Where a drone's wing meets its body, one rib on each side (20 a year) passes up to 59 N of lift from the wing's 14 mm spar to two upright frames, whose faces are 130.5 mm ahead of and 106.5 mm behind the spar's axis, with upright slots of 3.2 by 16.2 mm centred 12 mm below it. From the same axis, a 5 mm rod crosses 62 mm behind and 6.3 mm below, cables cross in a band of 27 by 5 mm centred 26.5 mm behind and 2.2 mm below, and an M3 bolt 14.5 mm below holds a metal strap that loops round the spar and pulls up. Two cross ties enter 116 mm ahead and 92 mm behind with tabs of 8 by 3 mm, their tops 2 mm above the axis, and the roof's inner face is only 8 mm above it.

The roof decides the shape at the spar. A closed hole would leave less than half a millimetre of wood above a 14 mm tube, so the rib has a notch that is open at the top. The spar rests in it when it pushes down. When it lifts, the strap pulls on the bolt, and 5.7 mm of wood remains between the notch and the 3.4 mm bolt hole.

I laser-cut the rib from 3 mm birch plywood, 237 mm long and 41.5 mm high, with a 16 mm tab at each end for the frames. One outline serves both sides, because the flat piece is its own mirror image.

The rod has a 5.1 mm hole, and the cables a slot of 36 by 10 mm. Slots of 8.2 by 3.2 mm take the cross ties. Two long windows, 88 by 22 and 76 by 14 mm, save mass. Their ends are round, and both stop short of the wood around the spar and its bolt.

CAD program (CadQuery, mm):

```python
"""Root rib."""

import math
import cadquery as cq

BOND = 0.1  # bond line on each side of a tab
PLY = 3  # plywood of the rib, the cross ties and the upright frames
POD_Z = 170
PANEL_X = 120  # from the origin to the middle of each upright frame (bulkhead)
TIES_X = (104, -104)
TIE_TAB = 8
TIE_TOP = 102
TAB = 16
BAY_X = PANEL_X - PLY / 2  # inner face of a bulkhead
ROOT_RIB_Z, ROOT_RIB_TAB_Z, ROOT_RIB_WINDOWS = (66, 107.5), 88, ((58, 84, 88, 22), (-70, 80, 76, 14))  # windows: x, z, length, height
STRAP_BOLT_Z = 85.5
WING_Z = 270
WING_NOSE, WING_CHORD, WING_CAMBER, INCIDENCE = 23, 135, 0.04, 5
WING_SEAM = 266
SPAR_X = -12
CENTRE_SPAR = (14, -WING_SEAM + 1, WING_SEAM - 1)
PIN_X = -74
PIN_D = 5
DUCT_X, DUCT_W, DUCT_H, DUCT_Z = -38.5, 35, 7, -2.2  # cable way
CLEAR = {1.7: 2, 2: 2.2, 2.5: 2.8, 3: 3.4, 4: 4.5}


def mid(x):
    """Mean line of the wing's root section: NACA four-digit camber."""
    f = (WING_NOSE - x) / WING_CHORD
    arch = 1 - ((f - 0.4) / (0.4 if f < 0.4 else 0.6)) ** 2
    return WING_CAMBER * WING_CHORD * arch - math.tan(math.radians(INCIDENCE)) * (WING_NOSE - x)


PIN_Z = mid(PIN_X) - mid(SPAR_X)
WING_OVER_POD = WING_Z - POD_Z


def root_rib(thickness):
    """The spar stands in its notch; in flight it hangs on the spar by its strap, and passes the lift to both bulkheads. x points forward along the pod, y up; the spar's axis is at x = -12, y = 100."""
    low, high = ROOT_RIB_Z
    plate = cq.Workplane("XY").box(2 * BAY_X, high - low, thickness).translate((0, (low + high) / 2, 0))
    tabs = cq.Workplane("XY").box(2 * PANEL_X + PLY, TAB, thickness).translate((0, ROOT_RIB_TAB_Z, 0))

    spar_width = CENTRE_SPAR[0] + BOND
    openings = (
        cq.Workplane("XY")
        .moveTo(SPAR_X, WING_OVER_POD + 5).slot2D(10 + spar_width, spar_width, 90)
        .moveTo(PIN_X, WING_OVER_POD + PIN_Z).circle((PIN_D + BOND) / 2)
        .moveTo(DUCT_X - 2, WING_OVER_POD + DUCT_Z - 1).slot2D(DUCT_W + 1, DUCT_H + 3)
        .moveTo(SPAR_X, STRAP_BOLT_Z).circle(CLEAR[3] / 2)
    )
    for x, z, length, height in ROOT_RIB_WINDOWS:
        openings = openings.moveTo(x, z).slot2D(length, height)
    # Slots for tabs.
    openings = (
        openings.pushPoints([(x, TIE_TOP - PLY / 2) for x in TIES_X])
        .rect(TIE_TAB + 2 * BOND, PLY + 2 * BOND)
        .extrude(thickness, both=True)
    )
    return plate.union(tabs).cut(openings)


result = root_rib(PLY)
```
